Each of a drone's two antenna masts stands just outside the frame and unscrews for transport. I need the foot it screws into, 400 a year.

Measure from the mast's axis (x = 0, x pointing away from the frame) and the underside of the frame's upper plate (z = 0). The plate ends at x = −29 and has 3.4 mm holes at x = −48 and −39, both on y = 0. Your part fits below it.

The mast ends in an M6 stud, 7.5 mm long, under a 9 mm shoulder that seats at z = +3. A coaxial plug in the stud mates as it turns in. Its socket presses in from below: barrel 5.02 mm in diameter and 5 long, on a 7 mm flange that must lie at z = −20. Above the barrel a 3.6 mm nose reaches up to z = −5, where the plug enters it.

Someone will grab the antenna, so allow 20 N sideways, 140 mm above the plate. It stands out in the rain.

A knock of 20 N at 140 mm is 2.8 N m. I carry it in a tail 10 mm high and 12 wide that lies flat under the plate. With a 3 mm screw hole through it the section is 150 mm³, so it sees 19 MPa. Two M3 threads go through the tail at the plate's holes.

Outside the plate the tail runs into a 24 mm round head, cut flat at z = +3 as the mast's seat. The head's lowest point is at z = −20, where the socket's flange has to lie. On a round underside the flange would touch only along a line: at its rim the metal would be 12 − √(12² − 3.5²) = 0.5 mm higher. So the profile is filled out to a flat 8 mm wide at z = −20, and runs from its edges into the round along two tangents.

The M6 thread's core is 5 mm, and the socket's barrel presses into 5 mm too, so one bore down the axis makes both. It is drilled undersize and reamed to 5 H7: a drill alone cuts too wide for a press of 0.02 mm, and the plug would push the socket out. The M6 thread is tapped 8 mm deep, and the tap's lead runs on into the bore, which is free down to the barrel at z = −15.

A cross hole through the head would also give the tap its run-out, but it would let the rain in to the plug and socket, which meet at z = −5. So the head has none. The mast's shoulder, set in grease, closes the bore above, and the pressed barrel closes it below.

The whole profile is one flat shape, milled from 12 mm bar in 6061-T6 and drilled and tapped from above. It is anodised against the weather.

The part in FreeCAD (millimetres):

```python
"""Mast base. The origin is the middle of its round head, on the mast's axis and 8 mm below the plate's underside (the brief's z = 0)."""

import math
import FreeCAD as App
import Part
from FreeCAD import Vector

LOWER_Z, PLATE_T, BAY_H = 429, 3, 43
BAY_Z = LOWER_Z + PLATE_T
UPPER_Z = BAY_Z + BAY_H
MAST_Z = 467
MAST_RING_D, MAST_BASE_T, MAST_TAIL = 24, 12, 54
MAST_SCREWS_X, MAST_SEAT = (-48, -39), 11
COAX_HOLE = 5
FILLET_R = 3.5


def at(x, z):
    """A point of the profile, on the side face at -y."""
    return Vector(x, -MAST_BASE_T / 2, z)


def line(start, end):
    return Part.LineSegment(start, end).toShape()


def arc(centre, radius, start, end):
    """The shorter arc from start to end."""
    middle = centre + ((start - centre) + (end - centre)).normalize() * radius
    return Part.Arc(start, middle, end).toShape()


def holes(shape, points, d, depth):
    """Cut a hole down from each point."""
    for p in points:
        shape = shape.cut(Part.makeCylinder(d / 2, depth, p, Vector(0, 0, -1)))
    return shape


top, r = UPPER_Z - MAST_Z, MAST_RING_D / 2
bottom = top - 10
centre = at(0, 0)

# fillets between the round head and the tail
upper_z, lower_z = top + FILLET_R, bottom - FILLET_R
upper = at(-math.sqrt((r + FILLET_R) ** 2 - upper_z ** 2), upper_z)
lower = at(-math.sqrt((r + FILLET_R) ** 2 - lower_z ** 2), lower_z)
upper_tail, lower_tail = at(upper.x, top), at(lower.x, bottom)
upper_head = centre + (upper - centre) * (r / (r + FILLET_R))
lower_head = centre + (lower - centre) * (r / (r + FILLET_R))

seat_x = math.sqrt(r ** 2 - MAST_SEAT ** 2)
seat_left, seat_right = at(-seat_x, MAST_SEAT), at(seat_x, MAST_SEAT)

# two tangents fill out the round underside, which is cut flat, 8 mm wide, for the socket's flange
tangent_right, tangent_left = at(0.6 * r, -0.8 * r), at(-0.6 * r, -0.8 * r)
flat_right, flat_left = at(r / 3, -r), at(-r / 3, -r)

end_top, end_bottom = at(-MAST_TAIL, top), at(-MAST_TAIL, bottom)

profile = Part.Wire([
    line(end_top, upper_tail),
    arc(upper, FILLET_R, upper_tail, upper_head),
    arc(centre, r, upper_head, seat_left),
    line(seat_left, seat_right),
    arc(centre, r, seat_right, tangent_right),
    line(tangent_right, flat_right),
    line(flat_right, flat_left),
    line(flat_left, tangent_left),
    arc(centre, r, tangent_left, lower_head),
    arc(lower, FILLET_R, lower_head, lower_tail),
    line(lower_tail, end_bottom),
    line(end_bottom, end_top),
])
part = Part.Face(profile).extrude(Vector(0, MAST_BASE_T, 0))
part = holes(part, [Vector(0, 0, MAST_SEAT)], 6, 8)
part = holes(part, [Vector(0, 0, MAST_SEAT)], COAX_HOLE, MAST_RING_D)
part = holes(part, [Vector(x, 0, top) for x in MAST_SCREWS_X], 3, 10)

result = part
Part.show(result)
```
